In a thermal cycler, a fan must draw its air through the fins of a heat sink and not past them, and this duct joins the two from below. It hangs under a level sheet with M3 threads at (±74, -9) and (±62, 220) mm, where x is measured from the middle, y from the sink's front end toward the fan, and depth from the sheet's underside: the fins are 126 mm wide, run from y 0 to 120 and reach 46.5 mm deep, and the fan, 92 mm square with an 88 mm bore, has its face at y 244.5 and its centre 46.5 mm deep. A mains supply fills y -12.5 to 212.5 below a depth of 80.5 mm and needs 30 mm of free air above it up to y 200; the fan pulls at most 170 Pa, the air may reach 50 °C, no part may feed a fire, and 4,000 are made yearly.

The fins end 46.5 mm below the sheet and the supply wants everything below 50.5 mm left free. The duct's floor has to fit between. It is 2.5 mm thick, with its upper face 1 mm under the fin tips, so little air slips past, and 30.5 mm stay open above the supply up to y 200.

The fan reaches much deeper than the fins. Behind y 205 the floor therefore drops steeply, past the supply's end, to a depth of 94 mm. From the end of the fins on, the sides draw in from 139 to 100 mm across at the top. The rear edge stops 0.7 to 2 mm short of the fan.

The trough is open at the top, where sink and sheet close it. It can then be injection moulded in one pull, in flame-retardant PC-ABS. The sides lean in by 3.5 degrees, because at the open ends core and cavity close on each other and would scrape if they were steeper.

Suction loads the level part of the floor with only 170 x 0.128 x 0.205 = 4.5 N. Four ears take the screws.

The model, in CadQuery:

```python
"""Duct. Z points up; the sheet's underside is at z 148.5 and the sink's front end at y -50."""

import cadquery as cq

THIN = 2.5
SHUT_OFF = 3.5
CLEAR = 3.4
BLOCK_Y = 10
SHEET = 1.5
SINK_Z = 156
SINK = (180, 120)
SINK_BASE = 12
EAR_T = 6
FIN_H = 42
PANEL_Y = 221
TOP_Z = SINK_Z - EAR_T
DUCT_SCREWS, DUCT_X = [(-74, -59), (74, -59), (-62, 170), (62, 170)], 67
DUCT_EARS = [((s * x, y), size) for x, y, size in ((72.5, -53.5, (15, 21)), (58, 170, (23, 28))) for s in (-1, 1)]
FAN = 92
FAN_T = 25
FAN_Z = 102

DUCT_Z = TOP_Z - SHEET


def duct_form(inset):
    """A trough from under the fins to the fan, its level floor 30 clear of the supply."""
    front, back, fins = BLOCK_Y - SINK[1] / 2 - 5 * inset, PANEL_Y - SHEET - FAN_T - 0.5, SINK_Z - SINK_BASE - FIN_H - 3.5 + inset
    mouth, sill, knee, end = FAN / 2 + 4, FAN_Z - FAN / 2 - 1.5 + inset, BLOCK_Y + SINK[1] / 2 + 2, back + 5 * inset

    half = [(DUCT_X + THIN, -80), (DUCT_X + THIN, knee), (mouth, back - 8), (mouth, 230)]
    outline = [(s * (x - inset), y) for s in (1, -1) for x, y in half[::s]]
    sides = (
        cq.Sketch()
        .polygon(outline + outline[:1])
        .vertices(cq.selectors.BoxSelector((-100, knee - 1, -1), (100, back, 1)))
        .fillet(15)
        .reset()
    )

    top_of_slope, foot_of_slope = (155 + 0.75 * inset, fins), (170 + 0.75 * inset, sill)
    profile = [
        (front - 1 - 1.5 * inset, 160),
        (front, fins),
        top_of_slope,
        foot_of_slope,
        (end - 1.5, sill),
        (end + 2 * inset, 160),
    ]
    floor = (
        cq.Sketch()
        .polygon(profile + profile[:1])
        .vertices(cq.selectors.NearestToPointSelector((*foot_of_slope, 0)))
        .fillet(3 * THIN - inset)
        .reset()
        .vertices(cq.selectors.NearestToPointSelector((*top_of_slope, 0)))
        .fillet(2 * THIN + inset)
        .reset()
    )

    def along_floor(edge):
        """The edges where the floor meets the two sides."""
        c = edge.Center()
        return abs(c.x) > 1 and front + 1 < c.y < end - 2 and c.z < fins + 0.5

    return (
        cq.Workplane("XY", origin=(0, 0, DUCT_Z))
        .placeSketch(sides)
        .extrude(40 - DUCT_Z, taper=SHUT_OFF)
        .intersect(cq.Workplane("YZ").placeSketch(floor).extrude(170, both=True))
        .edges()
        .filter(along_floor)
        .fillet(1.5 * THIN - inset)
    )


duct = duct_form(0)
for at, size in DUCT_EARS:
    ear = cq.Sketch().rect(*size).vertices().fillet(3).reset()
    duct = duct.union(
        cq.Workplane("XY", origin=(*at, DUCT_Z)).placeSketch(ear).extrude(-THIN, taper=1)
    )

# The inside corners under the ears
ear_z = DUCT_Z - THIN
duct = duct.edges(
    cq.selectors.BoxSelector((-70, -52, ear_z - 0.1), (70, -44, ear_z + 0.1))
    + cq.selectors.BoxSelector((-54, 160, ear_z - 0.1), (54, 180, ear_z + 0.1))
).fillet(THIN / 2)

screws = (
    cq.Workplane("XY", origin=(0, 0, DUCT_Z))
    .pushPoints(DUCT_SCREWS)
    .circle(CLEAR / 2)
    .extrude(-4)
)
duct = duct.cut(duct_form(THIN)).cut(screws)

result = duct
```
